This is the pivot of a robot joint. It fixes a ball bearing's inner ring to an aluminium centre piece, and may also turn an angle sensor.

Heights run along the pivot from the joint's centre.
- Centre piece: a Ø4.99 hole, open at 19.95 with a 0.3 mm chamfer, and at least 6.5 mm deep. Some of these holes are blind.
- Bearing: Ø5 bore, from 20 to 24, inner ring Ø7.4 outside.
- Sensor: its case stands on the arm at 24, with a Ø7.1 opening. Its rotor, from 24.5 to 26.2, has a bore for a Ø4 shaft with a flat 1.5 mm from the centre.

The bearing carries up to 510 N across the pin. The pin must hold without a nut, since nothing may stand above the sensor, and must come out again for repair without harm to the centre piece. Grease is present. We use 240 a year, all alike.

With no room for a nut, the pin is a press fit. The shank is ground to Ø5.006, 0.016 mm over its hole. I expect 1.1 to 1.6 kN to seat it greased, to be confirmed on the first ones.

It is turned from 303 bar, which machines easily and doesn't rust. The shank is 10.5 mm long: 4 mm through the bearing and about 6.4 mm in the seat. A head of Ø6.8 × 0.5 mm stops it on the inner ring only and fits under the rotor. Above it a Ø4 stub with a milled flat drives the sensor, and lets the press hold the pin at the right angle.

A Ø1.6 hole runs right through, so that air and grease can leave a blind seat. Its top 6 mm is tapped M2: a class 12.9 screw bears about 2 kN and pulls the pin out.

The seat grips from below its chamfer, at 19.65. There 510 N × 2.35 mm gives about 98 MPa.

CAD program (CadQuery, mm):

```python
"""Pivot pin. z = 0 is its inner end, 13.5 from the joint's centre. Pressed in up to its head. Its flatted stub clocks it in the press's ram and turns a potentiometer, whose zero is stored with the
joint straight; its bore vents the seat and takes a screw to pull it out."""

import cadquery as cq

LEAD_IN = 0.3
PIN_D = 5
PIN_L = 10.5
PULL_THREAD = 2
PULL_DEPTH = 6
VENT_D = 1.6
PIN_HEAD_D, PIN_HEAD_T = 6.8, 0.5
PIN_GROUND = PIN_D + 0.006  # m5, 0.016 tight: greased, it takes 1.1 to 1.6 kN; a class 12.9 puller screw bears 2 kN
POT_T = 2.2
POT_SHAFT_D = 4
POT_FLAT = 1.5

d = PIN_GROUND

r, head, stub, top = d / 2, PIN_HEAD_D / 2, POT_SHAFT_D / 2, PIN_L + POT_T
pin = (
    cq.Workplane("XZ")
    .polyline([(0, 0), (r - LEAD_IN, 0), (r, 2 * LEAD_IN), (r, PIN_L), (head, PIN_L), (head, PIN_L + PIN_HEAD_T), (stub, PIN_L + PIN_HEAD_T),
               (stub, top - LEAD_IN), (stub - LEAD_IN, top), (0, top)])
    .close()
    .revolve(360, (0, 0), (0, 1))
)
flat = cq.Workplane("XY", origin=(POT_FLAT, 0, PIN_L + PIN_HEAD_T)).box(PIN_D, PIN_D, POT_T, centered=(False, True, False))

result = (
    pin.cut(flat)
    .faces(">Z")
    .workplane(origin=(0, 0, top))
    .cboreHole(VENT_D, PULL_THREAD, PULL_DEPTH)
)
```
